The wheel of a self-locking worm drive that aims a water cannon. It sits on the cannon's hollow spindle.

- Spindle: 80 mm, with two parallel keys 8 × 7 × 28 on opposite sides, sunk 4 mm.
- Worm: hardened stainless steel, single start, right hand, module 2.5, pitch diameter 40. Its axis is 75 mm from the spindle's.
- From the worm's plane, a circlip lies at −12.5 mm and a shim at +20 mm. The wheel fills that space and passes 4.4 kN of water thrust from one to the other.
- The housing's bore round it is 120 mm.
- Torque: 140 N m rated, 300 N m peak, at up to 24° a second.
- Greased; long rests under vibration.
- 200 a year.

Centre distance and worm leave a pitch diameter of 2 × 75 − 40 = 110, which is 44 teeth of module 2.5.

Phosphor bronze runs well against hardened stainless. The blank is turned from cast tube, which wastes little round an 80 mm bore.

The rim is 22 wide and throated, so it curves round the worm and each tooth bears along a line, not at a point. The teeth are hobbed by radial infeed. A hob that matches the worm has a radius of 23.125: the worm's 22.5 and 0.625 of clearance at the root. One of 23 would leave each flank about 0.006 mm proud at its ends, and the teeth would bear there. The hob therefore has 23.6, which crowns the teeth by about 0.02 mm and keeps the load off their ends. The rim's 119 mm leaves 0.5 mm to the housing.

A hub 94 across fills the 32.5 mm between circlip and shim and carries the thrust. Its wall over the two keyways is 3.7 mm. At 300 N m each key takes 3,750 N, about 62 MPa on its side.

The model, in FreeCAD:

```python
"""Worm wheel."""

import FreeCAD as App
import Part
from FreeCAD import Vector
from math import acos, atan, cos, degrees, pi, radians, sin, tan

SWIVEL_L = 80
SWIVEL_FLOOR = 11
SWIVEL_BEARING = (80, 110, 16)
WHEEL_HUB = 94
SHIM_T = 1
SPINDLE_CLIP = (76.5, 88, 2.5)
MODULE = 2.5
WHEEL_TEETH = 44
WHEEL_W = 22
WORM_D = 40
BACKLASH = 0.2
HOB_R, WHEEL_D = 23.6, 119  # a hob that matches the worm has 23.125; a larger one crowns the teeth
WORM_X, WORM_Z, WORM_LEAD_ANGLE = (MODULE * WHEEL_TEETH + WORM_D) / 2, 42, degrees(atan(MODULE / WORM_D))  # 3.6 degrees: it holds down to a friction of 0.06
WHEEL_KEY = (8, 7, 28)
Z = Vector(0, 0, 1)


def polar(r, angle):
    return r * cos(radians(angle)), r * sin(radians(angle))


def turned(*corners):
    """Half section of a round piece from corners (diameter, z) or (diameter, z, chamfer)."""
    points = [Vector(c[0] / 2, 0, c[1]) for c in corners]
    line = []
    for k, (corner, p) in enumerate(zip(corners, points)):
        if len(corner) > 2:
            for q in (points[k - 1], points[(k + 1) % len(points)]):
                line.append(p + (q - p).normalize() * corner[2])
        else:
            line.append(p)
    return Part.Face(Part.makePolygon(line + [line[0]]))


CLIP_AT = SWIVEL_FLOOR + SWIVEL_BEARING[2]
TOP_BEARING_AT = SWIVEL_L - 1 - SWIVEL_BEARING[2]
WHEEL_ENDS = (CLIP_AT + SPINDLE_CLIP[2], TOP_BEARING_AT - SHIM_T)
WHEEL_BORE, WHEEL_KEYWAY, WHEEL_KEYWAY_W = SWIVEL_BEARING[0] + 0.06, SWIVEL_BEARING[0] / 2 + 3.3, WHEEL_KEY[0] + 0.06  # DIN 6885, D10
THROAT_R = WORM_D / 2 - MODULE


def hob_lift(z):
    """How much less deep the hob cuts at z from the wheel's middle."""
    return HOB_R - (HOB_R ** 2 - z ** 2) ** 0.5


def tooth_gap(z):
    """The section at z of the gap that follows the tooth on +x."""
    pitch_r, angle, lift = MODULE * WHEEL_TEETH / 2, radians(20), hob_lift(z)
    root, top, middle = pitch_r - 1.25 * MODULE + lift, WHEEL_D / 2 + 0.2, 180 / WHEEL_TEETH + degrees(z * tan(radians(WORM_LEAD_ANGLE)) / pitch_r)

    def flank(side):
        for r in (root, (root + top) / 2, top):
            at = acos(pitch_r * cos(angle) / r)
            half = (pi * MODULE / 2 + BACKLASH - 2 * lift * tan(angle)) / (2 * pitch_r) - tan(angle) + angle + tan(at) - at
            yield Vector(*polar(r, middle + side * degrees(half)), z)

    left, right = [list(flank(side)) for side in (-1, 1)]
    return Part.Wire([
        Part.Arc(*left).toShape(),
        Part.LineSegment(left[2], right[2]).toShape(),
        Part.Arc(right[2], right[1], right[0]).toShape(),
        Part.LineSegment(right[0], left[0]).toShape(),
    ])


def wheel_blank():
    low, high = (z - WORM_Z for z in WHEEL_ENDS)
    return turned((WHEEL_BORE, low, 0.3), (WHEEL_HUB, low), (WHEEL_HUB, -WHEEL_W / 2), (WHEEL_D, -WHEEL_W / 2), (WHEEL_D, WHEEL_W / 2), (WHEEL_HUB, WHEEL_W / 2), (WHEEL_HUB, high), (WHEEL_BORE, high, 0.5))


def make_worm_wheel():
    """Throated: rim and teeth curve round the worm, which bears along a line. z = 0 is the worm's plane."""
    gap = Part.makeLoft([tooth_gap(WHEEL_W * k / 6 * 1.02) for k in range(-3, 4)], True, False)
    wheel = wheel_blank().revolve(Vector(), Z, 360)
    wheel = wheel.cut(Part.makeTorus(WORM_X, THROAT_R))
    wheel.rotate(Vector(), Z, 180 / WHEEL_TEETH)  # the seams of the round faces fall in a gap and in the keyway
    wheel = wheel.cut([gap.rotated(Vector(), Z, 360 * k / WHEEL_TEETH) for k in range(WHEEL_TEETH)])
    keyway = Part.makeBox(2 * WHEEL_KEYWAY, WHEEL_KEYWAY_W, 2 * WHEEL_W, Vector(-WHEEL_KEYWAY, -WHEEL_KEYWAY_W / 2, -WHEEL_W))
    return wheel.cut(keyway)


result = make_worm_wheel()
Part.show(result)
```
